Design the load surface of an indoor hire robot that carries 200 kg of crates and loose goods, which users drag across it. All positions are from the robot's axle and centre line. It lies on an 8 mm steel carrier level with painted cover rims. The opening between the rims runs from 372 mm behind to 365 mm ahead. It is 544 mm wide, narrowing to 522 mm between 150 and 176 mm ahead, with corners of R67 behind and R125 in front.

A fixed mast, 100 × 50 mm, rises 280 mm ahead and carries a wider screen. The carrier has windows 436 mm wide from −64 to 216 mm, 232 mm wide from −350 to −90 mm and 448 mm wide from −206 to −120 mm, and a front slot 172 mm wide from 241 mm on. Elsewhere it can be threaded M5. The surface comes off for every battery change. 200 a year.

Paint would be scraped through in weeks, so this is bare brushed stainless sheet, cut by laser. It follows the opening with a 1 mm gap, which gives 542 × 735 mm. Lying on the carrier, it stands its own thickness above the rims and keeps cargo off their paint.

I take 4 mm. If all 1,960 N lay over the larger window, the sheet would see about 40 MPa and sag under 1 mm. The thickness also sinks an M5 countersunk head, which needs 3.1 mm, so nothing catches a sliding crate. Laser-cut stainless standing 4 mm proud can cut hands if its edges stay square. The upper edges are therefore rounded to 0.5 mm, and the lower ones and the upright corners are deburred.

The screen won't pass through a closed hole. The mast's slot, 102 mm wide, therefore runs out to the front edge, and the deck slides forward round the mast. Eight screws hold it: six near the front and rear ends, and two in the 26 mm bar between the windows, where the sheet would otherwise lift in the middle.

A plain sheet would give no hold for lifting: its 12 kg lie flat with the underside level with the rims, and pushing it back would scrape the rear rim's paint. Two M6 threads therefore go through the sheet, 80 mm either side of the centre line and 320 mm behind the axle. They lie over the rear window and take two eye bolts with 13 mm of thread, which come out again afterwards. The deck balances 20 mm behind the axle, so the eyes raise only its rear, with 66 N, until hands fit under the sides and lift it level. The bolts reach 9 mm below the sheet, so it goes up at least 15 mm before it slides back.

CAD program (build123d, mm):

```python
"""Deck."""

from build123d import *

BODY_L = 800
BODY_W = 600
SIDE_X, END_Y = BODY_W / 2, BODY_L / 2
DECK_T = 4
SEAM = 1
REAR_R = 95
RIM_W = 28
NOSE_X = 296
NOSE_R = 160
NOSE_RIM_W = 35
DECK_STEP_Y = (150, 176)
DECK_SCREWS = [(s * x, y) for x, y in ((198, -280), (134, -355), (113, 352), (60, -77)) for s in (-1, 1)]
DECK_EDGE = 0.5  # rounds the upper edges; all others are deburred
LIFT_THREADS = [(s * 80, -320) for s in (-1, 1)]  # M6 for eye bolts, over the carrier's rear window
MAST_W = 100
MAST_D = 50
MAST_CORNER = 5
MAST_Y = 280
CLEAR = {3: 3.4, 4: 4.5, 5: 5.5, 6: 6.6, 8: 9}
SUB = Mode.SUBTRACT


def outline(points, plane=Plane.XY):
    """A closed sketch through (u, v) corners; a third number rounds that corner."""
    area = sum(a[0] * b[1] - b[0] * a[1] for a, b in zip(points, points[1:] + points[:1]))
    with BuildSketch(plane) as sketch:
        Polygon(*[p[:2] for p in (points if area > 0 else points[::-1])], align=None)
        for p in points:
            if len(p) > 2 and p[2]:
                fillet(sketch.vertices().sort_by_distance((p[0], p[1], 0))[0], p[2])
    return sketch.sketch


def both_sides(half):
    """The corners of the right half, and their mirror image."""
    return half + [(-p[0], *p[1:]) for p in reversed(half)]


def corners(u0, u1, v0, v1, r=0):
    return [(u0, v0, r), (u1, v0, r), (u1, v1, r), (u0, v1, r)]


def prism(points, w0, w1, plane=Plane.XY, mode=Mode.ADD):
    """Extrudes an outline from w0 to w1 along the plane's normal."""
    extrude(outline(points, plane.offset(w0)), w1 - w0, dir=plane.z_dir, mode=mode)


def rounds(d, w0, w1, at=((0, 0),), plane=Plane.XY, mode=Mode.ADD):
    with BuildSketch(plane.offset(w0)) as sketch:
        with Locations(*at):
            Circle(d / 2)
    extrude(sketch.sketch, w1 - w0, dir=plane.z_dir, mode=mode)


def holes(d, w0, w1, at=((0, 0),), plane=Plane.XY):
    rounds(d, w0, w1, at, plane, SUB)


def sunk_holes(size, at, plane, depth):
    """Clearance holes with a 90 degree seat for ISO 10642 heads, in the face that the plane lies on."""
    with Locations(*[plane.location * Pos(*p) for p in at]):
        CounterSinkHole(CLEAR[size] / 2, 1.12 * size, depth, counter_sink_angle=90)


def deck_plan(gap):
    """The opening inside the covers' rims, less a gap."""
    side, nose = SIDE_X - RIM_W - gap, NOSE_X - NOSE_RIM_W - gap
    return both_sides([(side, RIM_W + gap - END_Y, REAR_R - RIM_W - gap), (side, DECK_STEP_Y[0]), (nose, DECK_STEP_Y[1]), (nose, END_Y - NOSE_RIM_W - gap, NOSE_R - NOSE_RIM_W - gap)])


def mast_slot(size, gap):
    return corners(-size[0] / 2 - gap, size[0] / 2 + gap, MAST_Y - size[1] / 2 - gap, END_Y + 20, MAST_CORNER)


with BuildPart() as part:
    prism(deck_plan(SEAM), 0, DECK_T)
    prism(mast_slot((MAST_W, MAST_D), SEAM), 0, DECK_T, mode=SUB)
    fillet(part.edges().group_by(Axis.Z)[-1], DECK_EDGE)
    sunk_holes(5, DECK_SCREWS, Plane.XY.offset(DECK_T), DECK_T)
    holes(6, 0, DECK_T, LIFT_THREADS)

result = part.part
```
